The robot's main switch should be reached from underneath, at the rear, where nobody knocks it by accident. Design what holds it to the inside of the rear cover, a flat 2 mm aluminium sheet.

The switch is a bought rocker breaker of 60 g, with a body 48 mm wide, 20 mm deep and 36 mm high. Its rocker is on the underside, 24 by 13 mm, and stands 8 mm proud. Two M3 threads in the same face are 40 mm apart, in line with the rocker. The switch's middle must be 26 mm in from the cover. The cover's lower edge is 32 mm above the floor, and the rocker must not hang below it. Heavy cables leave at the top.

Allow 30 N from a thumb, upwards. No screw heads may show on the outside of the cover. 400 a year.

An angle with the switch standing on its shelf solves it. I laser-cut it from 2 mm 5052, the same alloy and thickness as the cover, and fold it once. The upright flange, 28 mm high and 56 mm wide, is spot-welded inside the cover, so no screws show outside. It is painted together with the cover.

The shelf reaches 42 mm in. A 27 by 15 mm window lets the rocker through with 1.5 and 1 mm to spare on each side. Two 3.4 mm holes beside it take the M3 screws from below. With the shelf's underside 38 mm above the floor, the rocker's tip ends level with the cover's edge.

A 30 N push, 24 mm from the bend, gives 30 × 24 / (56 × 2² / 6) = 19 MPa, so the sheet needs no rib.

CAD program (build123d, mm):

```python
"""Breaker bracket. z = 0 is the shelf's underside, 38 above the floor; y = 0 is the cover's inner face, and +y points into the robot."""

from collections import namedtuple
from build123d import *

SIDES = (1, -1)  # right, left
CLEAR = {3: 3.4, 4: 4.5, 5: 5.5, 6: 6.6, 8: 9}
Fold = namedtuple("Fold", "plane line t r")  # a bent sheet: its mid-line in that plane, thickness, inner radius


def both(*spots):
    return [(s * p[0], *p[1:]) for s in SIDES for p in spots]


SHELL_T = 2
BREAKER_OUT = 26
BREAKER_SCREWS = both((20, 0))
BREAKER_WINDOW = (27, 15)
BREAKER_BRACKET_W = 56
BREAKER_FOLD = Fold(Plane.YZ, [(SHELL_T / 2, 28), (SHELL_T / 2, SHELL_T / 2), (42, SHELL_T / 2)], SHELL_T, SHELL_T)


def fold_section(fold):
    with BuildSketch(fold.plane) as section:
        with BuildLine():
            FilletPolyline(*fold.line, radius=fold.r + fold.t / 2)
        trace(line_width=fold.t)
    return section.sketch


with BuildPart() as bracket:
    extrude(fold_section(BREAKER_FOLD), amount=BREAKER_BRACKET_W / 2, both=True)
    with BuildSketch(), Locations((0, BREAKER_OUT)):
        RectangleRounded(*BREAKER_WINDOW, 1)
        with Locations(*BREAKER_SCREWS):
            Circle(CLEAR[3] / 2)
    extrude(amount=SHELL_T, mode=Mode.SUBTRACT)

result = bracket.part
```
